Design the tread for the driven wheels of a 7.3 kg robotic mower. The wheel is a glass-filled polypropylene moulding with a plain outer rim, 168 mm across and 38 mm wide. The rim is widest 3.5 mm outboard of the middle of its width, and tapers from there to 167.4 mm across at its inner edge and 167.5 mm at its outer edge. The axle runs 98 mm above the ground.

The mower climbs 35 % slopes on grass, often wet, and turns on the spot many times a day. The motor can put 5 N m into a wheel, and one wheel may carry the full 72 N for a moment. The tread mustn't creep round the rim or come off sideways. Body panels, which sway, leave it a radius of 99 mm and a width of 42 mm. It sees sun, soil and fertiliser. Two wheels a machine make 60,000 a year.

Wet grass needs lugs that reach through it to the soil, so most of the height goes into them: a band about 4 mm thick on the rim, and lugs that stand 10 mm above it to the 98 mm radius.

There are two rows of 24 lugs, offset by half a pitch, so that one row bites while the other is between lugs. Each lug is 6.1 mm thick where it leaves the band and 2.6 at its tip, which stiffens it against the drive and lets it shed soil.

The tread is thermoplastic elastomer, injection moulded over the finished wheel, where it bonds to the polypropylene. At 5 N m the bond carries 60 N over about 20,000 mm², or 0.003 MPa, so the rim needs no keys.

The mould parts between the two rows. Each lug therefore gets thinner and slightly lower from the middle toward its side, and draws out without slides.

CAD program (FreeCAD, mm):

```python
"""Tyre. Tread with two staggered rows of lugs, moulded over the wheel.

z runs along the axle, outward from the mower, and the origin is on the axle in the middle of the rim's width.
"""

import FreeCAD as App
import Part
from FreeCAD import Vector

WHEEL_R, TYRE_R, RIM_R, TREAD = 98, 88, 84, 38
LUGS = 24
WEB = (3.5, 7)
AXIS = Vector(0, 0, 1)


def turned(profile):
    """A solid of revolution about the z axis, through corners (r, z)."""
    points = [Vector(r, 0, z) for r, z in profile]
    return Part.Face(Part.makePolygon(points + points[:1])).revolve(Vector(), AXIS, 360)


def ruled(*outlines):
    """A solid through outlines of corners."""
    wires = [Part.makePolygon([Vector(*p) for p in points + points[:1]]) for points in outlines]
    return Part.makeLoft(wires, True, True)


def rim_outside():
    return [(RIM_R - 0.3, -TREAD / 2), (RIM_R, WEB[0]), (RIM_R - 0.25, TREAD / 2)]


half = TREAD / 2
sides = []
lugs = []
for way in (-1, 1):
    # each side's seam lies under its first lug
    start = 360 / LUGS * (way < 0) / 2
    profile = [(0, 0), (TYRE_R, 0), (TYRE_R - 0.4, way * (half - 0.6)), (TYRE_R - 1, way * half), (0, way * half)]
    sides.append(turned(profile[::way]).rotated(Vector(), AXIS, start))

    lug = ruled(*([(r, -root, 0), (r, root, 0), (r - 0.2, tip, way * reach), (r - 0.2, -tip, way * reach)]
                  for r, root, tip, reach in ((TYRE_R - 1.5, 3.3, 2.8, half - 0.3), (WHEEL_R, 1.3, 1, half - 2.5))))
    lugs += [lug.rotated(Vector(), AXIS, start + 360 / LUGS * k) for k in range(LUGS)]

bore = turned([(0, -half), *rim_outside(), (0, half)])
tyre = sides[0].fuse(sides[1]).cut(bore).multiFuse(lugs)

result = tyre
Part.show(result)
```
